- Half of a wrist fork: it turns in a ball bearing opposite the drive and leads a cable from the joint's axis into its collar. 6,000 a year.
- Z is the joint's axis, X the collar's; the other half meets it on z = 0.
- Ball bearing 17 × 23 × 4 at z = 15.8 to 19.8; the part slides into it endways. Housing face z = 20.5, radius 28, its edge chamfered 3.5 mm.
- Ring magnet 15 × 12 × 2 on the axis, its face at z = 15.8.
- Cable liner: 11.8 mm outside, with a 14.4 mm flange resting at z = 23.2.
- Two flat plugs, at most 4.9 × 1.4 mm, go into the collar at y = ±4.8; their wires' sleeves are 3.8 mm wide.
- Circuit board in the collar at x = 32 to 33.6: 21.2 wide, up to z = 13, with ears 26 over, 3 deep.
- Cover 44.6 × 23.6 mm, flush outside; M2 screws at x = −10 and 31.
- Neck 44 h7 at x = 38 to 41.5, gripped; lugs 46 over, 1.95 thick, before it; key 2.5 mm.
- Other half: M3 screws at x = 33, y = ±26.5; 2 mm dowels at x = 38.3, y = ±25.4.

The cable decides this half. I give the cheek a hollow stub, 16.98 mm outside to slide in the bearing and 12 mm inside for the liner. The magnet's pocket in its tip leaves 0.9 mm of wall.

From the stub a channel runs under the cover. Its floor at z = 23.2 leaves 2.2 mm of cheek below. Toward the collar the floor falls below z = 21, so the flat plugs can go through two windows on edge. Two shallow flutes in the collar's front wall square off the windows for the sleeves. Small posts remain for the cover's M2 threads.

It is die-cast in A380. Split, stub and their holes are cut in one set-up, which keeps the stub true to the split; the cover's threads are drilled in a jig. The M3 threads are 6 mm deep, and the dowel holes slip at 2.03 mm so the fork can be opened. Past x = 30.6 the split stands open, and the screws squeeze the neck.

The model, in CadQuery:

```python
"""Yoke idler half."""

import math
import cadquery as cq

DRAFT = 1
CORE_DRAFT = 2.5
CORE_R = 0.6  # rounds the cores' edges
SEAM = 0.2  # gap at the split, the cover and the board
LEAD_IN = 0.3
TAP_DRILL = {2: 1.6, 2.5: 2.05, 3: 2.5}
DOWEL_SLIP_D = 2.03
KEY_PLAY = 0.04  # of a dowel that is a key, in its slot
IDLER_Z = 15.8
YOKE_R, THROAT, THROAT_R, COLLAR_END, COLLAR_CHAMFER = 30, 28.5, 5, 41.5, 5
YOKE_EDGE = (1.4, 0.9)  # chamfer round throat and cheeks: on the outside, on the inside
DRIVE_CHEEK, IDLER_CHEEK, CHEEK_HALF = 23, 21, 18  # the cheeks' inner faces, and half their width
COLLAR_SCREW = (33, 26.5)
COLLAR_THREAD = 6
COLLAR_BORE, COLLAR_GROOVE_D, COLLAR_GROOVE = 44, 46.4, (36, 38)  # 44 H7 grips the neck of the hand's flange or of the host's roll output, and the groove takes its two lugs
COLLAR_HEEL = 30.6  # the halves meet up to here; beyond, the split stands open by a seam, so that the screws squeeze the neck
KEY_DOWELS, KEYWAY_R, KEYWAY_CORNER = {"idler": 2.5, "drive": 2}, 24.2, 0.8  # the neck's key in each half: unequal, so that it goes in one way round only
COLLAR_ROOM, COLLAR_ROOM_Y, COLLAR_ROOM_R = (COLLAR_HEEL, 37.7), 22.5, 27.3
COLLAR_DOWEL, DOWEL_DEPTH = (38.3, 25.4), 4.2
RIB_Y, RIB_T = 12, 2  # hold the collar's board, and back the lugs
COVER_W, COVER_L = 24, 21  # width, and between the centres of its ends
COVER_SCREWS = ((-10, 25.7), (31, 27.4))  # x, and the height of the seat
COVER_BOSS_D = 6.2
COVER_BOSS_T = 1.1
COVER_THREADS = (4, 3.5)
COVER_SEAT = 26.3
COVER_LEDGE = 1.3
CHANNEL_FLOOR = 23.2
WINDOW_HALF = 7
FAR_BOSS_Z = 20
RAMP_X, RAMP_Z = (27.5, 31.4), 20.2  # the channel's floor falls to the windows, so that the harness's flat plugs pass them on edge
FLUTE_W, FLUTE_DEPTH = 4.4, 0.5  # two flutes in the collar's front wall meet the channel's sides, and give the windows a square edge
STUB_D = 16.98
LINER_D = 12
RING_MAGNET, MAGNET_PLAY = (15, 12, 2), 0.2  # outside, bore, height; magnets are bonded in their pockets
POST_D = 4.5
COLLAR_BOARD_X = 32
COLLAR_BOARD_T = 1.6
EAR_H = 6
FAR = 100  # through everything


def lean(height, angle):
    return height * math.tan(math.radians(angle))


def both_sides(x, y):
    return [(x, y), (x, -y)]


def rounded_rect(x, y, length, width):
    """A core's outline, centred on (x, y)."""
    outline = cq.Sketch().rect(length, width).vertices().fillet(2 * CORE_R)
    return outline.moved(cq.Location(cq.Vector(x, y, 0)))


def capsule(radius, end, edge):
    """The upper half of the yoke's outer shape: a ball round the joint's axis that runs on into a cylinder."""
    diagonal = radius * math.sqrt(0.5)
    return (
        cq.Workplane("XY")
        .moveTo(-radius, 0)
        .threePointArc((-diagonal, diagonal), (0, radius))
        .lineTo(end - edge, radius)
        .lineTo(end, radius - edge)
        .lineTo(end, 0)
        .close()
        .revolve(180, (0, 0, 0), (1, 0, 0))
    )


def throat_room():
    """What lies between the cheeks. The dies part on its face."""
    root = DRIVE_CHEEK - THROAT_R
    return (
        cq.Workplane("XZ", origin=(0, FAR, 0))
        .polyline([
            (-FAR, DRIVE_CHEEK),
            (THROAT - lean(THROAT_R, DRAFT), DRIVE_CHEEK),
            (THROAT + lean(root + FAR, DRAFT), -FAR),
            (-FAR, -FAR),
        ])
        .close()
        .extrude(2 * FAR)
        .edges(cq.selectors.NearestToPointSelector((THROAT, 0, DRIVE_CHEEK)))
        .fillet(THROAT_R)
    )


def yoke_blank():
    return (
        capsule(YOKE_R, COLLAR_END, COLLAR_CHAMFER)
        .cut(throat_room())
        .edges("not |Y")
        .filter(lambda e: e.Center().x < THROAT + 1 and e.Center().z < DRIVE_CHEEK + 1)
        .chamfer(*YOKE_EDGE)
    )


def collar_room():
    """The core of the collar: its hollow, with two ribs across it, and the clamping bore. Two flutes lead up to the cable windows."""
    front, back = COLLAR_ROOM
    length, middle = back - front, (front + back) / 2
    inner, outer = RIB_Y - RIB_T / 2, RIB_Y + RIB_T / 2
    hollow = (
        cq.Workplane("XY")
        .placeSketch(
            rounded_rect(middle, 0, length, 2 * inner),
            *[rounded_rect(x, y, length, COLLAR_ROOM_Y - outer) for x, y in both_sides(middle, (outer + COLLAR_ROOM_Y) / 2)],
        )
        .extrude(YOKE_R, taper=DRAFT)
    )
    flutes = (
        cq.Workplane("XY")
        .placeSketch(*[rounded_rect(x, y, length, FLUTE_W) for x, y in both_sides(middle - FLUTE_DEPTH, WINDOW_HALF)])
        .extrude(YOKE_R, taper=DRAFT)
    )
    bore = (
        cq.Workplane("XY")
        .center(COLLAR_GROOVE[0] + LEAD_IN + FAR / 2, 0)
        .rect(FAR, FAR)
        .extrude(YOKE_R, taper=DRAFT)
        .intersect(cq.Workplane("YZ").circle(COLLAR_BORE / 2).extrude(FAR))
    )
    return hollow.union(flutes).intersect(capsule(COLLAR_ROOM_R, back + 1, 3)).union(bore)


def finish_collar(half, screw_hole, dowel_hole, key):
    """The split's relief, groove, lead-in, keyway, notches for the board and holes, which both halves have."""
    relief = cq.Workplane("XY", origin=(COLLAR_HEEL, 0, 0)).box(FAR, FAR, SEAM, centered=(False, True, True))
    groove = (
        cq.Workplane("YZ", origin=(COLLAR_GROOVE[0], 0, 0))
        .circle(COLLAR_GROOVE_D / 2)
        .extrude(COLLAR_GROOVE[1] - COLLAR_GROOVE[0])
    )
    lead_in = cq.Solid.makeCone(
        COLLAR_BORE / 2, COLLAR_BORE / 2 + LEAD_IN, LEAD_IN, cq.Vector(COLLAR_END - LEAD_IN, 0, 0), cq.Vector(1, 0, 0)
    )
    keyway = (
        cq.Workplane("YZ", origin=(COLLAR_GROOVE[1], 0, 0))
        .rect(key + KEY_PLAY, 2 * KEYWAY_R)
        .extrude(COLLAR_END)
        .edges("|X")
        .fillet(KEYWAY_CORNER)
    )
    board = cq.Workplane("XY", origin=(COLLAR_BOARD_X + COLLAR_BOARD_T / 2, 0, 0)).box(
        COLLAR_BOARD_T + SEAM, 2 * (RIB_Y + RIB_T), EAR_H + SEAM
    )
    half = half.cut(relief).cut(groove).cut(lead_in).cut(keyway).cut(board)
    for diameter, depth in screw_hole:
        half = half.cut(cq.Workplane("XY").pushPoints(both_sides(*COLLAR_SCREW)).circle(diameter / 2).extrude(depth))
    return half.cut(cq.Workplane("XY").pushPoints(both_sides(*COLLAR_DOWEL)).circle(dowel_hole / 2).extrude(DOWEL_DEPTH))


def cover_outline(z, grow=0):
    width = COVER_W + 2 * grow
    return cq.Workplane("XY", origin=(COVER_L / 2, 0, z)).slot2D(COVER_L + width, width)


def cable_channel():
    """The cover's recess and the channel under it, which opens into the collar on both sides of the far screw."""
    (near, near_seat), (far, _) = COVER_SCREWS
    recess = cover_outline(COVER_SEAT).extrude(YOKE_R, taper=-DRAFT)
    windows = cq.Workplane("XY", origin=(far, 0, COVER_SEAT)).rect(COVER_W / 2, 2 * WINDOW_HALF).extrude(-1)
    posts = (
        cq.Workplane("XY", origin=(0, 0, COVER_SEAT))
        .pushPoints([(near - 1, 0), (far + 1, 0)])
        .slot2D(2 + POST_D + 0.4, POST_D + 0.4)
        .extrude(-1)
    )
    mouth = (
        cover_outline(COVER_SEAT, -COVER_LEDGE)
        .extrude(-1)
        .union(windows)
        .intersect(cover_outline(COVER_SEAT, -SEAM / 4).extrude(-1))
        .cut(posts)
        .faces(">Z")
        .wires()
        .val()
    )
    depth = COVER_SEAT - RAMP_Z
    floor = mouth.offset2D(-lean(depth, CORE_DRAFT), "intersection")[0].translate(cq.Vector(0, 0, -depth))
    channel = cq.Workplane(obj=cq.Solid.makeLoft([mouth, floor]))
    ramp = (
        cq.Workplane("XZ", origin=(0, FAR, 0))
        .polyline([(-FAR, RAMP_Z), (RAMP_X[1], RAMP_Z), (RAMP_X[0], CHANNEL_FLOOR), (-FAR, CHANNEL_FLOOR)])
        .close()
        .extrude(2 * FAR)
    )
    # lowered for the near screw
    near_room = (
        cover_outline(near_seat - COVER_BOSS_T, -SEAM / 8)
        .extrude(COVER_BOSS_T + 1)
        .intersect(cq.Workplane("XY", origin=(near, 0, 0)).circle(COVER_BOSS_D / 2 + 0.3).extrude(FAR))
    )
    return recess.union(channel.cut(ramp)).union(near_room)


def idler_half_casting():
    # this cheek is the thicker one
    cheek = (
        cq.Workplane("XY", origin=(0, 0, DRIVE_CHEEK))
        .moveTo(0, CHEEK_HALF)
        .threePointArc((-CHEEK_HALF, 0), (0, -CHEEK_HALF))
        .lineTo(THROAT + 0.5, -CHEEK_HALF)
        .lineTo(THROAT + 0.5, CHEEK_HALF)
        .close()
        .extrude(IDLER_CHEEK - DRIVE_CHEEK, taper=CORE_DRAFT)
    )
    stub = (
        cq.Workplane("XY", origin=(0, 0, IDLER_Z))
        .circle(STUB_D / 2)
        .extrude(IDLER_CHEEK - IDLER_Z)
        .faces("<Z")
        .edges()
        .chamfer(LEAD_IN)
    )
    bore = cq.Workplane("XY", origin=(0, 0, IDLER_Z)).circle(LINER_D / 2).extrude(COVER_SEAT - IDLER_Z)
    # stays, for the cover's far screw
    far_boss = (
        cq.Workplane("XY", origin=(COVER_SCREWS[1][0], 0, FAR_BOSS_Z))
        .slot2D(2 * COVER_LEDGE + POST_D + 0.6, POST_D + 0.6)
        .extrude(YOKE_R - FAR_BOSS_Z, taper=-CORE_DRAFT)
    )
    return (
        yoke_blank()
        .union(cheek)
        .union(stub)
        .cut(bore)
        .cut(collar_room().cut(far_boss))
        .cut(cable_channel())
    )


half = finish_collar(
    idler_half_casting(),
    [(3, COLLAR_THREAD), (TAP_DRILL[3], COLLAR_THREAD + 0.8)],
    DOWEL_SLIP_D,
    KEY_DOWELS["idler"],
)
half = half.cut(
    cq.Workplane("XY", origin=(0, 0, IDLER_Z)).circle((RING_MAGNET[0] + MAGNET_PLAY) / 2).extrude(RING_MAGNET[2])
)
for (x, seat), depth in zip(COVER_SCREWS, COVER_THREADS):
    top = (x, 0, seat - COVER_BOSS_T)
    half = half.cut(cq.Workplane("XY", origin=top).circle(2 / 2).extrude(-depth))
    half = half.cut(cq.Workplane("XY", origin=top).circle(TAP_DRILL[2] / 2).extrude(-(depth + 0.7)))

result = half
```
